At the front of a robot's forearm a hollow shaft hands its motion to a gear beside it, which tilts the wrist. This is the gear on the shaft.

- Shaft end: 30 mm outside, 23 mm bore, standing 22 mm out of a bearing's face, which is the datum. Another shaft runs through it.
- Mating gear: module 2, 26 teeth, from 7 to 22 mm, on a parallel axis 52 mm away. Ratio 1:1.
- Another gear turns 27 mm in front of the datum.
- Peak torque 37.5 N m, in both directions.
- The wrist is slid on and off over these teeth in service, while this gear stays on its shaft.
- It runs in oil, and 400 are needed a year.

A 1:1 ratio at 52 mm gives 26 teeth of module 2, and I match the mate's 15 mm width. The tooth force is 37.5 / 0.026 = 1.44 kN, about 140 MPa at the root.

The harder question is how it holds on a thin tube that can't take a keyway. I press it on with 0.05 mm of interference. To use the whole 22 mm of shaft, a 38 mm collar carries the bore 7 mm back from the teeth to the bearing. With friction of 0.12 the joint holds about 180 N m, nearly five times the peak. The front face ends flush with the shaft, 5 mm short of the next gear.

The collar is smaller than the root circle, so the hob runs out freely. It lies behind the teeth, so the wrist's gear slides straight on from the front.

It is 16MnCr5, turned, hobbed and case-hardened. The bore is ground last to hold the press fit.

The model, in CadQuery:

```python
"""Wrist sun gear. z points forward along the shaft; z = 0 is the back of the teeth, 7 mm in front of the bearing's face."""

import math
import cadquery as cq

LEAD_IN = 0.5  # chamfer on seats and shaft ends
SHRINK = {30: 0.05}  # interference, by diameter

module, teeth, width = 2, 26, 15
hub_d, hub_length = 38, 7
thinning = 0.05  # of each tooth, in modules
radius = module * teeth / 2
backlash = thinning * module


def polar(radius, angle):
    return radius * math.cos(math.radians(angle)), radius * math.sin(math.radians(angle))


def shrunk(shaft):
    """The bore that is pressed on that shaft."""
    return shaft - SHRINK[shaft]


def flank_angle(module, teeth, radius, backlash):
    """Half the angle of an involute tooth at that radius, in degrees."""
    pitch, pressure = module * teeth / 2, math.radians(20)
    roll = math.acos(min(1, pitch * math.cos(pressure) / radius))
    return math.degrees((math.pi * module / 2 - backlash) / (2 * pitch) + math.tan(pressure) - pressure - math.tan(roll) + roll)


def tooth_outline():
    root, tip = radius - 1.25 * module, radius + 1.05 * module
    foot = max(root, radius * math.cos(math.radians(20)))
    radii = [foot, (foot + tip) / 2, tip]
    half = [flank_angle(module, teeth, r, backlash) for r in radii]
    step = 360 / teeth
    outline = cq.Workplane("XY").moveTo(*polar(root, half[0] - step))
    for k in range(teeth):
        rise, fall = ([polar(r, k * step + side * a) for r, a in zip(radii, half)] for side in (-1, 1))
        outline = (
            outline.lineTo(*polar(root, k * step - half[0]))
            .lineTo(*rise[0])
            .threePointArc(rise[1], rise[2])
            .lineTo(*fall[2])
            .threePointArc(fall[1], fall[0])
            .lineTo(*polar(root, k * step + half[0]))
        )
    return outline.close()


# Turned blank
blank = (
    cq.Workplane("XY")
    .circle(module * (teeth + 2) / 2)
    .extrude(width)
    .faces("<Z or >Z")
    .edges()
    .chamfer(LEAD_IN)
    .faces("<Z")
    .workplane()
    .circle(hub_d / 2)
    .extrude(hub_length)
    .faces("<Z")
    .workplane()
    .hole(shrunk(30))
    .faces("<Z")
    .edges()
    .chamfer(LEAD_IN)
    .faces(">Z")
    .edges(cq.selectors.RadiusNthSelector(0))
    .chamfer(LEAD_IN)
)

# Spaces between the teeth
spaces = (
    cq.Workplane("XY")
    .circle(radius + 2 * module)
    .extrude(width)
    .cut(tooth_outline().extrude(width))
)

result = blank.cut(spaces)
```
